The left upright of a film slitter's unwind stand, 30 a year, holds one end of a swinging beam whose arms carry a 1450 kg roll 510 mm in front of the pivot. From the pivot axis at its inner face (back/up, mm), it takes a 105 mm bush at 0/0 and a lift cylinder's 50 mm stud at 230/540, pushed up with 30 kN 120 mm outside that face. Cross tubes with M12 threads and 4 mm spigots meet it at 52/355 (100 square, turned 30°), −70/−283 and 380/−270 (80 square), a 50 mm tube at 350/505 and a roller axle at 490/527; two carriage shoes, 106 mm long, sit under it at −305/−312 and 500/−312, a sheet housing is screwed on at 2/−205, 2/235, 558/−245 and 558/395, a junction box at 470/−67 and 470/117, lift sensors look through 240 mm behind the pivot, 28° up and 36° down, and hoses and cables pass through.

One S235 plate, 45 mm thick, ties the lift cylinder's stud directly to the pivot, so the 30 kN between them never crosses a joint. The cylinder acts 97.5 mm from the plate's middle and bends it with 30.2 × 97.5 = 2.9 kN·m. Spread over the 490 mm left beside the two hose slots, that is about 18 N/mm².

The thickness also gives the bush its length and takes the shoes' M10 threads in the lower edge. Round the bush the outline swells to a 120 mm radius.

The front foot reaches 365 mm ahead of the pivot, toward the overhanging roll. Between the feet the plate hangs 13 mm lower than the shoes' seats; without this, the counterbores for the front tube's screws would break out of the edge.

Recesses 5 mm deep locate the tubes' spigots. The plate is flame cut and stress relieved, then milled and bored on one machine, which keeps pivot, stud and tube seats true to each other.

The model, in build123d:

```python
"""Left stand plate. x runs back and y up from the floor, with the pivot axis at (20, 405); z runs from the outer face at 0 to the inner face at 45."""

import math
from build123d import *

LEFT, RIGHT = SIDES = (-1, 1)
CLEAR = {4: 4.5, 5: 5.5, 6: 6.6, 8: 9, 10: 11, 12: 13.5, 16: 17.5, 20: 22}  # ISO 273
HEAD = {4: 7, 5: 8.5, 6: 10, 8: 13, 10: 16, 12: 18, 16: 24}  # ISO 4762
NIPPLE = (8, 1)
GREASE_WAY = 7
EYE_BOLT = (20, 36)  # thread and depth for DIN 580
BLOCK_TOP = 48
SOLE_T = 25
GUIDE_RAIL_Y = (-285, 520)
GUIDE_BED = SOLE_T - 2
SHOE, SHOE_SCREWS = (110, 106, 22), 44
SHOE_TOP = GUIDE_BED + BLOCK_TOP + SHOE[2]
STAND_T = 45
STAND_TOP = 1000
STAND_BACK = 600
STAND_OUTLINE = [(-345, SHOE_TOP), (-225, SHOE_TOP), (-215, 80), (450, 80), (460, SHOE_TOP), (STAND_BACK, SHOE_TOP), (STAND_BACK, STAND_TOP),
                 (-45, STAND_TOP, 10), (-45, 880, 60), (0, 770, 200), (0, 405), (-190, 215, 600), (-345, 115, 10)]
HOSE_SLOTS, HOSE_SLOT_SIZE, HOSE_HOLE = [(260, 620), (470, 700)], (110, 55), 36  # two upright slots, 110 high and 55 wide, and the diameter of the round hose hole
LIFT_HOSE_HOLES = [(393, 675), (346, 852)]  # in the right stand plate
TOP_BEAM, LOW_BEAM, REAR_BEAM, LIGHT_BEAM = (72, 760), (-50, 122), (400, 135), (370, 910)  # the lowered arms stay over 25 from the low beam
BEAM_TILT = -30
BEAM_SCREWS = {80: 44, 100: 60}  # square of four M12 in a beam's end
BEAM_SPIGOT, SPIGOT_H = {80: 44, 100: 60}, 4
STAND_EYES = (110, 450)
STAND_BEAMS = [(TOP_BEAM, 100, BEAM_TILT), (LOW_BEAM, 80, 0), (REAR_BEAM, 80, 0)]
LIGHT_SCREWS = (94, 44)
STAND_ROLLER = (510, 932)
PIVOT = (20, 405)
LIFT_RANGE = (-20, 28)
PIVOT_BOSS_R = 120
PIVOT_BUSH_D = 105
LIFT_SENSORS, SENSOR_THREAD = [(240, 8 - LIFT_RANGE[0]), (240, -8 - LIFT_RANGE[1])], (18, 1)  # radius and angle at which they see the left lever
LIFT_ANCHOR = (250, 945)
LIFT_STUD_SEATS = (50, 40)  # in the stand plate and in the lever
TANK_Y = (265, 795)
TANK_Z = (REAR_BEAM[1] + 40, 430)
TANK_LUG_SCREWS = 70
TANK_LUGS = [((TANK_Y[0] - 20, 270), 90), ((505, TANK_Z[0] - 20), 0)]
FRAME_BACK = {LEFT: 2470, RIGHT: 1940}  # the finished rolls slide off past the right frame
CABLE_HOLE = 32
PEDESTAL_LUGS = [(22, 200), (22, 640), (STAND_BACK - 22, 160), (STAND_BACK - 22, 800)]
JUNCTION_AT = (490, 430)
JUNCTION_SCREWS = 184
EARTH_SCREWS = {"frame": (2300, 160), "stand": (555, 260), "cabinet": (FRAME_BACK[LEFT] - 22, 330)}
STAND_HOLES = {LEFT: (380, 560), RIGHT: (325, 135)}  # for the actuator's and the quill's cable
STAND_MOUNTS = {(LEFT, "inner"): {"low sensor": (300, 310, 45), "high sensor": (340, 490, 0), "sensors": (470, 570, 90)},
                (LEFT, "outer"): {"actuator": (400, 760, 90)},
                (RIGHT, "inner"): {"low coils": (215, 610, 90), "high coils": (340, 770, 0), "pump": (570, 675, 0)},
                (RIGHT, "outer"): {"pump high": (420, 510, 90), "pump low": (420, 340, 90), "quill": (385, 215, 30)}}
STAND_POST = (515, 675)


def polar(r, angle, about=(0, 0)):
    return about[0] + r * math.cos(math.radians(angle)), about[1] + r * math.sin(math.radians(angle))


def circle_of(d, count, start=0, about=(0, 0)):
    return [polar(d / 2, start + 360 * k / count, about) for k in range(count)]


def corners(w, h=None, about=(0, 0), turn=0):
    h = w if h is None else h
    return [polar(v * h / 2, turn + 90, polar(u * w / 2, turn, about)) for u in (-1, 1) for v in (-1, 1)]


def row(pitch, count):
    return [pitch * (k - (count - 1) / 2) for k in range(count)]


def middle(span):
    return (span[0] + span[1]) / 2


def length(span):
    return span[1] - span[0]


UP = (Align.CENTER, Align.CENTER, Align.MIN)


def outline(points):
    """A closed sketch through (x, y) or (x, y, corner radius)."""
    marks = []
    for before, here, after in zip(points[-1:] + points[:-1], points, points[1:] + points[:1]):
        at = Vector(*here[:2])
        if len(here) == 2:
            marks.append([at])
            continue
        a, b = (Vector(*before[:2]) - at).normalized(), (Vector(*after[:2]) - at).normalized()
        half = math.acos(a.dot(b)) / 2
        leg = here[2] / math.tan(half)
        marks.append([at + a * leg, at + (a + b).normalized() * (here[2] / math.sin(half) - here[2]), at + b * leg])
    with BuildSketch() as sketch:
        with BuildLine():
            for mark, following in zip(marks, marks[1:] + marks[:1]):
                if len(mark) == 3:
                    ThreePointArc(*mark)
                if (mark[-1] - following[0]).length > 1e-6:
                    Line(mark[-1], following[0])
        make_face()
    return sketch.sketch


def boss(d, z, points=((0, 0),), mode=Mode.ADD):
    with Locations(*[(x, y, middle(z)) for x, y in points]):
        Cylinder(d / 2, abs(length(z)), mode=mode)


def drill(d, z, points=((0, 0),)):
    boss(d, z, points, Mode.SUBTRACT)


def counterbore(size, z, points=((0, 0),)):
    """Holes for cap screws whose heads lie 1 under the face at z[0]."""
    drill(CLEAR[size], z, points)
    drill(HEAD[size] + 2, (z[0], z[0] + math.copysign(size + 1, length(z))), points)


def cross_drill(d, depth, way, points, mode=Mode.SUBTRACT):
    with Locations(*[Location(Plane(origin=p, z_dir=way)) for p in points]):
        Cylinder(d / 2, depth, align=UP, mode=mode)


def grease_way(seat, way, depth):
    """A nipple's thread on a seat that looks along way, and the drilling behind it."""
    cross_drill(NIPPLE[0], 8, -Vector(way), [seat])
    cross_drill(GREASE_WAY, depth, -Vector(way), [seat])


def raised(sketch, z, mode=Mode.ADD):
    extrude(Plane.XY.offset(z[0]) * sketch, amount=length(z), dir=(0, 0, 1), mode=mode)


PIVOT_NIPPLE, NIPPLE_SPOT = (PIVOT[0] - PIVOT_BOSS_R + 1, PIVOT[1]), 14
side = LEFT

outer, inner = through = (0, STAND_T) if side == LEFT else (STAND_T, 0)
with BuildPart() as wall:
    raised(outline(STAND_OUTLINE), (0, STAND_T))
    boss(2 * PIVOT_BOSS_R, through, [PIVOT])
    drill(PIVOT_BUSH_D, through, [PIVOT])
    drill(LIFT_STUD_SEATS[0], through, [LIFT_ANCHOR])
    drill(HOSE_HOLE, through, [REAR_BEAM])
    with BuildSketch():
        with Locations(*HOSE_SLOTS):
            SlotOverall(*HOSE_SLOT_SIZE, rotation=90)
    extrude(amount=STAND_T, mode=Mode.SUBTRACT)
    counterbore(12, through, [p for at, size, tilt in STAND_BEAMS for p in corners(BEAM_SCREWS[size], about=at, turn=tilt)])
    for at, size, _ in STAND_BEAMS:
        drill(BEAM_SPIGOT[size], (inner, inner + side * (SPIGOT_H + 1)), [at])
    counterbore(16, through, [STAND_ROLLER])
    drill(8, (inner, inner + side * 22), corners(*LIGHT_SCREWS, LIGHT_BEAM))
    counterbore(6, (inner, outer), PEDESTAL_LUGS)
    cross_drill(10, 28, (0, 1, 0), [(y + dy, SHOE_TOP, STAND_T / 2) for y in GUIDE_RAIL_Y for dy in row(SHOE_SCREWS, 2)])
    cross_drill(*EYE_BOLT, (0, -1, 0), [(y, STAND_TOP, STAND_T / 2) for y in STAND_EYES])
    cross_drill(NIPPLE_SPOT, 5, (-1, 0, 0), [(*PIVOT_NIPPLE, STAND_T / 2)])
    grease_way((*PIVOT_NIPPLE, STAND_T / 2), (-1, 0, 0), PIVOT_BOSS_R)
    drill(6, (outer, outer - side * 16), [STAND_POST, *((JUNCTION_AT[0], JUNCTION_AT[1] + z) for z in row(JUNCTION_SCREWS, 2))])
    drill(CABLE_HOLE, through, [STAND_HOLES[side]])
    for face, z in (("inner", (inner, inner + side * 16)), ("outer", (outer, outer - side * 16))):
        drill(6, z, [at[:2] for at in STAND_MOUNTS[side, face].values()])
    if side == RIGHT:
        drill(HOSE_HOLE, through, LIFT_HOSE_HOLES)
        drill(10, (inner, inner + 24), [p for at, turn in TANK_LUGS for p in circle_of(TANK_LUG_SCREWS, 2, turn, at)])
    else:
        drill(SENSOR_THREAD[0], through, [polar(*at, PIVOT) for at in LIFT_SENSORS])
        drill(6, (outer, outer + 16), [EARTH_SCREWS["stand"]])

result = wall.part
```
